- Purpose: hold a warning beacon and two antennas above the lid of a robot's control box.
- Datum: the lid's top, at the middle of an opening 210 mm wide and 70 mm long through which the leads come up.
- Beacon: 100 mm foot, two M4 screws 84 mm apart, 250 g. Its dome spans 45 to 122 mm above its foot.
- Antennas: M12 studs with 22 mm bases, 45 g each, one on each side of the beacon.
- Neighbouring covers rise 162 mm above the lid. At least 50 mm of the dome must show over them.
- Room: rows of lid screws leave 184 mm to each side. A screen begins 127 mm behind.
- Fixing: welded to the lid, which is 2 mm 5052. Two separate end plates of 1.5 mm 5052, welded to stand and lid, shut the stand's open ends.
- Rain, and vibration from driving.
- Yearly need: 60.

The dome's height sets the stand's. With its top at 106 mm, the dome reaches 228 mm and shows 66 mm over the covers.

The stand is one strip of 2 mm 5052, 120 mm long, folded twice into a bridge. Its legs spread from about 264 mm at the top to about 354 mm at the lid. That steadies it against sideways shaking and still clears the lid's screw heads by some 7 mm.

The antennas go 75 mm from the middle, which leaves 14 mm between their bases and the beacon's. A third hole of the same 12.4 mm in the middle passes the beacon's lead. Two 5.4 mm holes take captive M4 nuts. All five lie over the lid's opening, so nuts and leads can be reached from below. The part is laser cut, deburred and folded, and its nuts are pressed in. It is then TIG welded to the lid and the end plates, with unbroken seams that keep rain out of the opening. Powder coating comes after the welding, on lid and stand together, with the threads masked.

The part in FreeCAD (millimetres):

```python
"""Beacon stand."""

import FreeCAD as App
import Part
from FreeCAD import Vector
from math import atan2, cos, sin

CLINCH = {4: 5.4, 5: 6.4, 6: 8.7}
EDGE_BREAK = 0.3
CASE_T = 2
STAND_L = 120
STAND_X = (176, 132)
STAND_H = 106
BEACON_PCD = 84
ANTENNA_X = 75


def both_sides(points):
    """Points right of the middle, followed by their mirror images in reverse."""
    return [*points, *((-x, z) for x, z in points[::-1])]


def bends(shape, z):
    """The long edges at height z."""
    return [e for e in shape.Edges if abs(e.Length - STAND_L) < 0.01 and abs(e.CenterOfMass.z - z) < 0.01]


def make_beacon_stand():
    foot_z, top_z = 0.4, STAND_H - CASE_T / 2
    lean = atan2(STAND_X[0] - STAND_X[1], top_z - foot_z)
    half_t = CASE_T / 2
    foot = Vector(cos(lean), 0, sin(lean)) * half_t
    miter = half_t * cos(lean) / (1 + sin(lean))

    outer = both_sides([(STAND_X[0] + foot.x, foot_z + foot.z), (STAND_X[1] + miter, STAND_H)])
    inner = both_sides([(STAND_X[0] - foot.x, foot_z - foot.z), (STAND_X[1] - miter, STAND_H - CASE_T)])
    points = [Vector(x, -STAND_L / 2, z) for x, z in outer + inner[::-1]]
    section = Part.Face(Part.makePolygon(points + points[:1]))
    stand = section.extrude(Vector(0, STAND_L, 0))

    # bent to the inside radius CASE_T
    stand = stand.makeFillet(2 * CASE_T, bends(stand, STAND_H))
    stand = stand.makeFillet(CASE_T, bends(stand, STAND_H - CASE_T))

    holes = [Part.makeCylinder(12.4 / 2, STAND_H, Vector(k * ANTENNA_X, 0, 0)) for k in (-1, 0, 1)]
    holes += [Part.makeCylinder(CLINCH[4] / 2, STAND_H, Vector(k * BEACON_PCD / 2, 0, 0)) for k in (-1, 1)]
    stand = stand.cut(holes)

    # a chamfer on the cut edges of both faces. Small round holes stay square
    rims = [
        e for e in stand.Edges
        if abs(e.Length - CASE_T) > 0.01
        and (abs(abs(e.CenterOfMass.y) - STAND_L / 2) < 0.01 or e.CenterOfMass.z < 1)
    ]
    return stand.makeChamfer(EDGE_BREAK, rims)


result = make_beacon_stand()
Part.show(result)
```
